Weld spatter would ruin the output seal of our robot reducer, so we need a fixed guard over it that a fitter can lever off.

Take the top face of the iron housing as zero, heights toward the arm. The housing is 342 mm outside, stepped in to 337 over its top 1.5 mm, with a 333 mm bore; the seal lies in that bore with its top at −5.5. Inside turns the steel output carrier: 313 mm across up to −5, then a 30° cone to 305 mm at +2, then straight up to its face at +21, where the arm bolts on. The arm may overhang, so stay below +19.

The guard must not touch the carrier, and must lift off over its face once the arm is gone. It carries no load but its own grip in the housing, which warms to 60 °C. It sits outside the oil. Yearly need: 3,000.

The guard has to grip an iron bore, cold or at 60 °C. Ductile iron expands with the housing, so a press fit of 0.1 mm on a 333.1 mm spigot keeps its hold without screws. The spigot is 5 mm long and ends 0.5 mm above the seal, so it doesn't squeeze it.

A 3 mm rim, 342 mm across, rests on the housing and gives the lever an edge to push on. From it a collar rises to +16, with 2.5 mm of wall, and shields the gap from the side.

The bore is 306 mm, which leaves 0.5 mm around the carrier and still lifts over its 305 mm face. Lower down the bore opens in a cone that follows the carrier's own.

The ring is sand cast near to shape, turned from both sides and ground on the spigot, where the fit matters. Paint covers the outside.

The part in build123d (millimetres):

```python
"""Seal ring."""

import functools
import math
from build123d import *

MAIN_W = 28
TRACK_D, SEAL_OD, SEAL_W = 313, 333, 12  # radial shaft seal, in the seal maker's size for this reducer
SEAL_LEAD = 30  # degrees of the cones that a seal's lip goes over, DIN 3760
EDGE = 0.5  # broken edge
FINE_EDGE = 0.25  # the same on narrow lands
BODY_TOP = 109
SHOULDER = 112
COLLAR_TOP = 125
ROOM_LOW, ROOM_W = 12, 50  # the discs' room between the carrier's halves
ROOM_HIGH = ROOM_LOW + ROOM_W
SET_BACK = 0.5  # of each main bearing from that room, more than its width tolerance of 0.35
LAND_HIGH = ROOM_HIGH + SET_BACK
HEAD_LOW = LAND_HIGH + MAIN_W
BODY_D = 342
MOUTH_D, MOUTH_LOW = SEAL_OD, HEAD_LOW + 1  # seat of the lip seal and of the ring over it
COLLAR_D, COLLAR_GAP, COLLAR_R = 311, 0.5, 1.5
RING_LOW, RING_TIGHT = MOUTH_LOW + SEAL_W + 0.5, 0.1
FACE_D = 305
TRACK_TOP = RING_LOW  # the seal runs on a step under the seal ring, 11 larger than the face's edge as DIN 3760 asks: a 1.5 chamfer on the carrier brings that edge to 302
CONE_TOP = TRACK_TOP + (TRACK_D - FACE_D) / 2 / math.tan(math.radians(SEAL_LEAD))


def half_section(*corners):
    """Half of a round piece. A corner is (diameter, z), (diameter, z, chamfer) or (diameter, z, 0, radius)."""
    with BuildSketch(Plane.XZ, mode=Mode.PRIVATE) as sketch:
        Polygon(*[(c[0] / 2, c[1]) for c in corners], align=None)
        for d, z, *edge in corners:
            if edge:
                corner = sketch.vertices().sort_by_distance((d / 2, z, 0))[0]
                chamfer(corner, edge[0]) if edge[0] else fillet(corner, edge[1])
    return sketch.sketch


@functools.cache
def make_seal_ring():
    """Lies over the output seal, outside the oil room; its collar keeps weld spatter off the lip.
    The housing's top face, zero in the brief, is at z = 109 (BODY_TOP) here; z rises toward the arm."""
    bore, spigot = FACE_D + 2 * COLLAR_GAP, MOUTH_D + RING_TIGHT
    with BuildPart() as ring:
        revolve(half_section(
            (bore, CONE_TOP), (TRACK_D + 2 * COLLAR_GAP, RING_LOW), (spigot, RING_LOW, EDGE), (spigot, BODY_TOP), (BODY_D, BODY_TOP, FINE_EDGE), (BODY_D, SHOULDER, EDGE),
            (COLLAR_D, SHOULDER, 0, COLLAR_R), (COLLAR_D, COLLAR_TOP, EDGE), (bore, COLLAR_TOP, FINE_EDGE)), Axis.Z)
    return ring.part


result = make_seal_ring()
```
